A small press fixture stands next to a moving stage. Its open side must be closed so that leads and tubes inside can't stray into the stage's path. Datum: midway between the fixture's two uprights, on top of its base.

- Uprights: 20 mm thick, centred at y = ±95 mm, 116 mm high.
- Each has M5 threads in the edge toward the stage, at heights of 30 and 86 mm.
- A base plate below and a tooling plate above rest on the uprights' ends, and nothing may disturb their level.
- The stage's carriage passes 52 mm from the uprights' edges.
- 20 needed yearly.

A flat sheet is enough. I laser cut it from 5 mm 6061 and powder coat it. It is 210 mm wide, flush with the outer faces of both uprights, and takes 5 of the 52 mm in front of the stage. The heads of its M5 cap screws take 5 more, which leaves the carriage 42 mm.

Its height is 114 mm in a gap of 116. The 1 mm left at top and bottom keeps it off both plates, so the uprights' ends alone set the tooling's level.

Four 5.5 mm holes match the M5 threads at ±95 mm. Screwed at two heights on each side, the sheet also ties the uprights together and stops them leaning sideways as a pair. At 5 mm it stays flat between screws 190 mm apart. The corners are rounded to 2 mm.

The model, in build123d:

```python
"""Fixture wall, drawn lying flat: x runs from upright to upright (the brief's y), y is the height above the base, and z = 0 lies on the uprights' edges, with +z toward the stage."""

from typing import NamedTuple
from build123d import *

PITCH = {3: 0.5, 4: 0.7, 5: 0.8, 6: 1, 8: 1.25, 10: 1.5, 12: 1.75, 16: 2, 24: 3}
CLEAR = {3: 3.4, 4: 4.5, 5: 5.5, 6: 6.6, 8: 9, 10: 11, 16: 17.5}
LEAD_IN = 0.8  # chamfer of every seat and spigot
SLOT_PLAY = 2  # what the slot that finds a second dowel is longer than wide


class Holes(NamedTuple):
    """Like holes that enter one face. kind: cut (laser or as printed), drill, sink (flat floor), ream, slot (along x), tap or seat (H7, with a lead-in)."""

    kind: str
    face: Plane
    spots: list
    d: float
    depth: float
    through: bool = False
    fine: float = 0  # the pitch, if it isn't coarse


def top(z, on=Plane.XY):
    """The face at z that looks along the z of its frame."""
    return on.offset(z)


def clearance(face, spots, size, depth, kind="drill"):
    return Holes(kind, face, spots, CLEAR[size], depth, True)


def dowel_slot(wide):
    with BuildSketch() as slot:
        SlotCenterToCenter(SLOT_PLAY, wide)
    return slot.face()


def drill(*groups):
    """Takes holes out of the piece that is being built. A blind thread has its core drilled three pitches deeper."""
    tools = []
    for h in groups:
        r = h.d / 2
        if h.kind == "seat":
            wall = [(r + LEAD_IN, 0), (r, -LEAD_IN), (r, -h.depth)]
        elif h.kind == "tap" and not h.through:
            pitch = h.fine or PITCH[h.d]
            core, floor = r - pitch / 2, -h.depth - 3 * pitch
            wall = [(r, 0), (r, -h.depth), (core, -h.depth), (core, floor)]
        else:
            wall = [(r, 0), (r, -h.depth)]
        tool = Solid.revolve(Face(Wire.make_polygon([(x, 0, z) for x, z in [(0, 0), *wall, (0, wall[-1][1])]])), 360, Axis.Z)
        tool = Solid.extrude(dowel_slot(h.d), (0, 0, -h.depth)) if h.kind == "slot" else tool
        tools += [tool.moved(h.face.location * Pos(x, y)) for x, y in h.spots]
    if tools:
        add(tools, mode=Mode.SUBTRACT)


def plate(outline, thickness, *holes):
    """A flat piece on z = 0, cut to a sketch, then drilled."""
    with BuildPart() as piece:
        extrude(outline, thickness, dir=(0, 0, 1))
        drill(*holes)
    return piece.part


def panel(x0, x1, y0, y1, radius=2, cut=0):
    """A rectangle with round, or cut, corners."""
    with BuildSketch() as sketch:
        with Locations(((x0 + x1) / 2, (y0 + y1) / 2)):
            Rectangle(x1 - x0, y1 - y0)
        chamfer(sketch.vertices(), cut) if cut else fillet(sketch.vertices(), radius)
    return sketch.sketch


UPRIGHT_H = 116
UPRIGHT_T = 20
UPRIGHT_DOWELS = [(0, -95), (0, 95)]
FIXTURE_WALL_T, FIXTURE_WALL_GAP, FIXTURE_WALL_Z = 5, 1, (30, UPRIGHT_H - 30)  # the wall closes the fixture toward the stage
FIXTURE_WALL_SCREWS = [(y, z) for _, y in UPRIGHT_DOWELS for z in FIXTURE_WALL_Z]
FIXTURE_WALL_HOLES = [clearance(top(FIXTURE_WALL_T), FIXTURE_WALL_SCREWS, 5, FIXTURE_WALL_T)]

half = UPRIGHT_DOWELS[1][1] + UPRIGHT_T / 2

result = plate(panel(-half, half, FIXTURE_WALL_GAP, UPRIGHT_H - FIXTURE_WALL_GAP, 2), FIXTURE_WALL_T, *FIXTURE_WALL_HOLES)
```
